To release the tool of a milling spindle, oil at 40 bar drives a piston with an 80 mm head, a 24 mm ram and a 20 mm rod through the rear cap 12 mm forward with 18.8 kN, and oil on its other side returns it; this part is the fixed cylinder. Measured from the floor of its seat on the spindle, a recess 120 mm across and 2 deep, the piston's head rests with its front at 89 mm and the ram's tip at 43, and a cap with an 80 mm spigot and the port for the driving oil closes the rear at 115. Four M6 threads in the seat's floor hold the unit, on a 109 mm circle at 33, 123, 213 and 303° clockwise from the spindle's top, seen from the tool. Ahead of the ram lie an encoder, 95 mm across and up to 6 mm, and the drawbar's 44 mm head, up to 41 mm and watched by an M12x1 sensor at 27, which oil must not reach; return oil has a G1/4 hose and leakage a G1/8, an M4 screw at 101 mm holds a clip for the sensor's cord, the oil unit comes off closed, and 300 are built a year.

Pressure asks little of the wall. Where the tapped hole of a cord clip leaves only 8 mm, 40 bar gives 4 × 40/8 = 20 N/mm², so C45 is enough. It is turned and drilled, and the piston's bore is honed for the seal.

The front is a cup 98 mm across and 43 deep, which clears encoder and drawbar head. Behind it, a 20 mm web guides the ram. It has two seal grooves with a drained groove between them, so oil that passes the first seal leaves by the leak port before it meets the second.

A shoulder stops the piston after its 12 mm. The full 18.8 kN presses there with about 9 N/mm². Ahead of it the bore narrows to 60 mm, a chamber from which return oil can still push the stopped piston.

Four long screws pass through the wall to the spindle. Four M6 threads between them hold only the cap, so the unit comes off closed.

The model, in OpenSCAD:

```openscad
// Cylinder. Double-acting. What oil passes the ram's first seal leaves by the leak port, ahead of the second.
// Z runs rearward along the axis, and the floor of the seat is at z = 551. Angles run clockwise from the spindle's top, seen from the tool.

$fn = 96;
eps = 0.1;

// Thread diameters
M4 = 4;
M6 = 6;
G1_8 = 9.73;
G1_4 = 13.16;
SENSOR_M12 = 12;

SLIDE = 0.025;
CYLINDER_R = 60;
CAP_Z = 666;
STROKE = 10;
PISTON_GAP = 2;
PISTON_R = 40;
PISTON_Z = 640;
FLOOR_Z = 594;
LEAK_Z = 604;
RETURN_Z = 614;
RETURN_R = 30;
RAM_R = 12;
RECESS_Z = 551;
RECESS_R = 49;
TIE_R = 54.5;
TIES = [for (k = [0:7]) 33 + k * 45];  // every other screw only holds the cap, so that the cylinder comes off closed
SENSOR_Z = 578;
SENSOR_A = TIES[5] + 22.5;
LEAK_A = TIES[3] + 22.5;
RETURN_PORT_Z = 620;
CLIP_Z = 652;
CLIP_SEAT = 0.5;
PISTON_STROKE = STROKE + PISTON_GAP;

// Grooves in the ram's bore: z, width
GROOVE_R = RAM_R + 1.7;
RAM_SEALS = [for (z = [-5.5, 5.5]) [LEAK_Z + z - 1.4, 2.8]];
LEAK_GROOVE = [LEAK_Z - 2.5, 5];

module half_section() {
    r = CYLINDER_R - SLIDE;
    difference() {
        polygon([
            [r - 0.5, RECESS_Z], [r, RECESS_Z + 0.5],
            [r, CAP_Z - 1], [r - 1, CAP_Z],
            [PISTON_R + 1, CAP_Z], [PISTON_R, CAP_Z - 3],
            [PISTON_R, PISTON_Z - PISTON_STROKE],
            [RETURN_R, PISTON_Z - PISTON_STROKE],
            [RETURN_R, RETURN_Z],
            [RAM_R + 0.5, RETURN_Z], [RAM_R, RETURN_Z - 0.5],
            [RAM_R, FLOOR_Z], [RECESS_R, FLOOR_Z],
            [RECESS_R, RECESS_Z + 0.5], [RECESS_R + 0.5, RECESS_Z]
        ]);
        for (g = concat(RAM_SEALS, [LEAK_GROOVE]))
            translate([RAM_R - eps, g[0]])
                square([GROOVE_R - RAM_R + eps, g[1]]);
    }
}

// A hole down from its mouth at z = 0; it ends in the drill's point.
// thread and bore (counterbore or spot face): diameter, depth
module hole(d, depth, thread = [], bore = []) {
    rotate_extrude()
        polygon([[0, eps], [d / 2, eps], [d / 2, -depth], [0, -depth - d / 2 * tan(31)]]);
    for (step = [thread, bore])
        if (len(step) > 0)
            translate([0, 0, -step[1]])
                cylinder(d = step[0], h = step[1] + eps);
}

// Mouth on the rear face
module rear(a) {
    rotate([0, 0, a]) translate([TIE_R, 0, CAP_Z]) children();
}

// Mouth on the rim, towards the axis
module rim(a, z) {
    rotate([0, 0, a]) translate([CYLINDER_R, 0, z]) rotate([0, 90, 0]) children();
}

difference() {
    rotate_extrude($fn = 360) half_section();

    // ties
    for (k = [0:2:6])
        rear(TIES[k]) hole(6.6, CAP_Z - RECESS_Z + eps);
    // cap screws
    for (k = [1:2:7])
        rear(TIES[k]) hole(5, 20.5, thread = [M6, 17.5]);
    // drawbar sensor
    rim(SENSOR_A, SENSOR_Z) hole(11, 16, thread = [SENSOR_M12, 14], bore = [21, 1.5]);
    // return port
    rim(SENSOR_A, RETURN_PORT_Z) hole(11.8, 17, thread = [G1_4, 14], bore = [21, 1.5]);
    // return oil
    rim(SENSOR_A, RETURN_PORT_Z) hole(6, 32);
    // cord clip
    rim(SENSOR_A, CLIP_Z) hole(3.3, 11, thread = [M4, 8.5], bore = [21, CLIP_SEAT]);
    // leak port
    rim(LEAK_A, LEAK_Z) hole(8.8, 38, thread = [G1_8, 9.5], bore = [16, 1]);
    // leak oil
    rim(LEAK_A, LEAK_Z) hole(4, 46.8);
}
```
